- Job: a fixed front leg of a hopping toy. It carries the chest, slides forward on the floor and lets the body rock.
- Datum: midway between its two screws, x to the tail, y up.
- Body: a flat wooden plate; M2.5 screws at (±7, 0), 10 mm long, with 5 mm heads. They pass through the leg and 3 mm of plate into a 2 mm nut.
- Floor: 44.5 mm below the datum when standing.
- Motion: the body tips nose-up by 23 degrees and back at every hop.
- Behind it, a turning leg sweeps to within 37 mm of the datum.
- Load: up to 20 N downward when a hand leans on the toy.
- 3,000 a year, two per toy.

The foot must roll and slide without catching, so the sole decides the shape. It is an arc of about 10 mm radius round a point 34.4 mm below the screws. The body can tip through its 23 degrees and the foot still meets the floor on a curve, with no corner to dig in.

The rest is a flat profile, 55 × 24 mm, laser-cut from 3 mm MDF. With 3 mm of leg and 3 mm of plate, the 10 mm screws pass 2 mm beyond their nuts. Two screws rather than one keep the leg from swinging.

Their 2.8 mm holes have 2 mm or more of wood outside them, and the outline there is wide enough for the 5 mm heads. The profile stays within 13 mm of the datum fore and aft, well clear of the turning leg. Nothing marks a left or right side, so one piece does for both.

The part in CadQuery (millimetres):

```python
"""Front leg."""

import cadquery as cq

SHEET = 3  # the pieces are cut free, without the bridges that keep them in the kit's sheet
M2_5_HOLE = 2.8
FRONT_SCREW_PITCH = 14
FRONT_LEG = [(0, 10.8), (-7.5, 8), (-10.7, 1), (-9, -7), (-7.4, -15), (-9, -23), (-12.5, -31), (-11.5, -39),
             (-2, -44.4), (6, -40.5), (8.6, -31), (11.3, -19), (11.6, -8), (10.6, 1), (7.5, 7.5)]

leg = (
    cq.Workplane("XY")
    .spline(FRONT_LEG, periodic=True, makeWire=True)
    .extrude(SHEET)
    .faces(">Z")
    .workplane(origin=(0, 0, SHEET))
    .rarray(FRONT_SCREW_PITCH, 1, 2, 1)
    .hole(M2_5_HOLE)
)

result = leg
```
